Switch mechanisms in a 12 kV ring main unit stand on pillars in front of a mounting plate, four to a mechanism. We need 6000 of this pillar a year.

- The mounting plate is 3 mm mild steel. Its back lies flat against other parts, so nothing may stand out there.
- The mechanism's 4 mm rear plate rests on the pillar's free end, 57 mm in front of the mounting plate. All pillars must be equally long, or the shafts tilt.
- An M8 bolt on the pillar's axis clamps the mechanism and reaches 12 mm beyond that seat. It is undone for service.
- Allow 400 N sideways at the free end, from the springs and the hand lever.
- The pillar itself never has to come off its plate.
- Dry indoor air.

With no room for a bolt head behind the mounting plate, the pillar is welded in. A spigot 10 mm in diameter and 2 mm long enters the 3 mm plate, and the last millimetre of the hole is left for a plug weld that can finish flush.

That choice sets the material. S355 welds readily, while leaded free-cutting steel, which would turn faster, does not.

The body is 16 mm in diameter. Its shoulder squares the pillar on the plate and takes the side load with the spigot: 400 N × 57 mm = 22.8 N m, held over 8 mm, pulls the spigot with 2.9 kN, or 36 MPa on its 78.5 mm².

The free end is tapped M8 for 15 mm, 3 mm more than the bolt uses, so the bolt clamps before it runs out of thread.

It is a plain turned part, with the 57 mm between shoulder and end face as the length to hold. Zinc plating follows once it is welded to its plate.

The part in CadQuery (millimetres):

```python
"""Mechanism pillar. Its spigot is plug welded in the mounting plate, whose front face is z = 0; z runs toward the free end."""

import math
import cadquery as cq

T = 2  # thickness of the wall behind the mounting plate, and length of the spigot
PARTITION_Y = 60  # rear face of the wall between mechanism and busbars
MOUNT_T = 3
MOUNT_Y = PARTITION_Y - T - MOUNT_T
PLATE_T = 4
MECH_Y, MECH_GAP = -46, 80  # middle plane, and room between the plates
BACK_Y = MECH_Y + MECH_GAP / 2
PIN_D = 10
PILLAR_D = 16
THREAD_PITCH, TAP_DRILL = {4: 0.7, 5: 0.8, 6: 1, 8: 1.25, 10: 1.5, 12: 1.75}, {4: 3.3, 5: 4.2, 6: 5, 8: 6.8, 10: 8.5, 12: 10.2}
DRILL_POINT = 140


def blind_thread(z, d, depth):
    """A tapped hole that runs back from z, drilled two pitches deeper."""
    drill_r = TAP_DRILL[d] / 2
    thread_end = z - depth
    drill_end = thread_end - 2 * THREAD_PITCH[d]
    tip = drill_end - drill_r / math.tan(math.radians(DRILL_POINT / 2))
    return (
        cq.Workplane("XZ")
        .polyline([(0, z), (d / 2, z), (d / 2, thread_end), (drill_r, thread_end), (drill_r, drill_end), (0, tip)])
        .close()
        .revolve(360, (0, 0), (0, 1))
    )


length = MOUNT_Y - BACK_Y - PLATE_T
post = (
    cq.Workplane("XY", origin=(0, 0, -T))
    .circle(PIN_D / 2)
    .extrude(T)
    .faces(">Z")
    .workplane()
    .circle(PILLAR_D / 2)
    .extrude(length)
)
# Chamfers on the round edges of both ends
post = post.faces("<Z or >Z").edges().chamfer(0.5)
post = post.cut(blind_thread(length, 8, 15))

result = post
```
